If a small helicopter lands tail-low, this part must touch the ground before the tail rotor does. Its datum is the boom's axis, 450 mm above the ground, at the tail case. There a socket opens downward: 12.1 mm bore, 21 mm deep, its mouth 47 mm below the axis, with an M3 cross screw 36 mm below the axis. The tail rotor turns 39 mm aft and 100 mm to the right, with a radius of 195 mm. The machine tips about the rear ends of its skids, 1,091 mm ahead. The ground may push up on the part's end with 100 N. It lives outdoors, and 120 are needed each year.

Tipping about the skids, the tail rotor would touch at about 12°. The guard has to reach the ground well before that.

A single 12 mm aluminium tube does it. From the socket it drops straight, then bends 35° backward and runs to a point 147 mm aft and 272 mm below the boom. That end touches at about 8°.

The push of 100 N at 147 mm makes 14.7 N m at the socket's mouth. With a 2 mm wall the tube's section modulus is 136 mm³, so the stress is 108 MPa, less than half the yield of aged 6061. The tube is bent in the solution-treated state (T4), to a 36 mm radius, and aged afterwards (to T6) to reach that strength. Annealed tube won't do, as ageing alone doesn't harden it.

The straight part before the bend is about 25 mm long, so the socket's 21 mm are filled. The 3.4 mm screw hole runs crosswise, on the neutral line of this bending. White paint keeps the guard visible. The top 21 mm are masked and stay bare, because a coat of 0.05 mm or more would take up the socket's 0.1 mm of play.

CAD program (OpenSCAD, mm):

```openscad
// Tail guard.

$fn = 96;

CLEAR_3 = 3.4;
GUARD_D = 12;
GUARD_WALL = 2;
GUARD_TOP = -26;
GUARD_KNEE = -62;
GUARD_RAKE = 35;
GUARD_LENGTH = 256;
GUARD_BEND = 36;
GUARD_SCREW_Z = -36;

BEND_STEPS = 24;
eps = 0.1;

// Stations along the centre line: [x, z, rake]; extra lengthens both ends.
function guard(extra = 0) =
    let (bend_z = GUARD_KNEE + GUARD_BEND * tan(GUARD_RAKE / 2),
         reach = GUARD_LENGTH + extra)
    concat(
        [[0, GUARD_TOP + extra, 0]],
        [for (k = [0:BEND_STEPS])
            let (a = GUARD_RAKE * k / BEND_STEPS)
            [GUARD_BEND * (1 - cos(a)), bend_z - GUARD_BEND * sin(a), a]],
        [[reach * sin(GUARD_RAKE), GUARD_KNEE - reach * cos(GUARD_RAKE), GUARD_RAKE]]
    );

// A round rod along a route of stations.
module rod(route, d) {
    n = $fn;
    last = len(route) - 1;
    points = [for (s = route, i = [0:n - 1])
        let (t = 360 * i / n, u = d / 2 * cos(t))
        [s[0] + u * cos(s[2]), d / 2 * sin(t), s[1] + u * sin(s[2])]];
    sides = [for (k = [0:last - 1], i = [0:n - 1], half = [0, 1])
        let (j = (i + 1) % n,
             a = k * n + i, b = k * n + j,
             c = (k + 1) * n + j, e = (k + 1) * n + i)
        half == 0 ? [a, b, c] : [a, c, e]];
    polyhedron(
        points = points,
        faces = concat(
            [[for (i = [n - 1:-1:0]) i]],
            sides,
            [[for (i = [0:n - 1]) last * n + i]]
        ),
        convexity = 4
    );
}

module cross_hole(z, d, span) {
    translate([0, 0, z])
        rotate([90, 0, 0])
            cylinder(d = d, h = span, center = true);
}

// A tube along the guard's centre line.
module tube(d, bore) {
    difference() {
        rod(guard(), d);
        rod(guard(eps), bore);
    }
}

difference() {
    tube(GUARD_D, GUARD_D - 2 * GUARD_WALL);
    cross_hole(GUARD_SCREW_Z, CLEAR_3, 14);
}
```
